- Last piece of a water duct in a pool robot: it leads the jet out and is the seat for a hinged flap.
- Datum: the flap's seat and the jet's axis; depths run back into the robot.
- Flap: a disc 64.6 mm across, hinged 30.9 mm above the axis. When shut it is drawn onto the seat by 0.1 bar.
- Duct behind: bore 61 mm, outside 66 mm, its end at depth 30.2.
- In front, a trim ring with three bosses, 8.2 mm across. Two are for this piece, at 47 mm to each side and 6 mm below the axis. They reach to depth 13. The shell's pads lie behind them at depth 15, and 4.2 mm screws pass from the shell into the bosses. The third boss, 43.3 mm above the axis, reaches to depth 30 and is screwed straight to the shell; this piece must clear it.
- The flap's hinge pins, 3 mm thick and 40 mm over their ends, lie in grooves in the trim ring. The grooves are open to the back, in a recess 54 mm wide that reaches 35.5 mm above the axis. This piece must close them, or the flap falls out.
- The roof's opening is 70 mm wide.
- Flow 5 l/s; pool water, sun, 0 to 45 °C.
- 40,000 a year.

The trim ring's screws can hold this piece too. A flange 2.5 mm thick has a cup at each side that takes a boss. The cup's floor, 2 mm thick, fills the gap between the boss at depth 13 and the pad at depth 15, so the mouth is trapped without screws of its own.

The bore is 59 mm at the seat. The flap overlaps it by 2.8 mm all round except near the hinge. There the flange spreads to a width of 57 mm and reaches 37 mm above the axis, so that it closes the ring's recess from behind and keeps the hinge pins in their grooves. Shut, the flap presses with 0.01 MPa × 2,734 mm² = 27 N.

From there the bore widens to 61 mm at depth 30, where it meets the duct's bore with a gap of 0.2 mm. That taper is also the core's draft. The outside stays within 66.2 mm and passes the roof's opening.

ASA suits the sun. The piece is injection moulded along the jet and parted at the seat, so the sealing face comes from one half of the mould.

CAD program (CadQuery, mm):

```python
"""Outlet mouth. z runs out along the jet, and z = 0 lies 14 in front of the flap's seat, so depths here are 14 more than from the seat; y points up to the hinge."""

from math import radians, tan
import cadquery as cq

BOSS_D = 8.6
CLEAR_D = 4.6
SEAT_DEPTH = 14
RECESS_W, RECESS_V = 54, 35.5
THROAT_R, MOUTH_DEPTH = 33.5, 44
SIDE_PAD = (47, -6, 29)
CUP_T = 2
DUCT_R = 30.5
DUCT_WALL = 2.5
BOTH = (1, -1)


def rise(angle):
    return tan(radians(angle))


def post(at, d, length, draft=0.6):
    """A boss or pin that is d across at z = 0 of its place, and grows upward with its draft."""
    return cq.Workplane(obj=cq.Solid.makeCone(d / 2, d / 2 + length * rise(draft), length, cq.Vector(*at)))


u, v, depth = SIDE_PAD
seat = cq.Workplane("XY", origin=(0, 0, -SEAT_DEPTH))
mouth = seat.circle(THROAT_R + 1).extrude(-DUCT_WALL)
mouth = mouth.union(
    seat.center(0, RECESS_V - 10.5).rect(RECESS_W + 3, 24).extrude(-DUCT_WALL).edges("|Z").fillet(4)
)
mouth = mouth.union(seat.center(0, v).slot2D(2 * u + 15, 15).extrude(-DUCT_WALL))
mouth = mouth.union(
    cq.Workplane("XZ")
    .polyline([(0, -SEAT_DEPTH - 1), (DUCT_R + 2.6, -SEAT_DEPTH - 1), (DUCT_R + 2.3, -MOUTH_DEPTH), (0, -MOUTH_DEPTH)])
    .close()
    .revolve(360, (0, 0, 0), (0, 1, 0))
)
for k in BOTH:
    mouth = mouth.union(post((k * u, v, -depth), BOSS_D + 4.4, depth - SEAT_DEPTH - 1))
for k in BOTH:
    mouth = mouth.cut(post((k * u, v, CUP_T - depth), BOSS_D + 0.2, depth))
mouth = mouth.cut(
    cq.Workplane("XZ")
    .polyline([(0, -SEAT_DEPTH), (DUCT_R - 1, -SEAT_DEPTH), (DUCT_R, -MOUTH_DEPTH), (0, -MOUTH_DEPTH)])
    .close()
    .revolve(360, (0, 0, 0), (0, 1, 0))
)
mouth = mouth.cut(
    cq.Workplane("XY", origin=(0, 0, -depth))
    .pushPoints([(u, v), (-u, v)])
    .circle(CLEAR_D / 2)
    .extrude(CUP_T + 0.5, both=True)
)

result = mouth
```
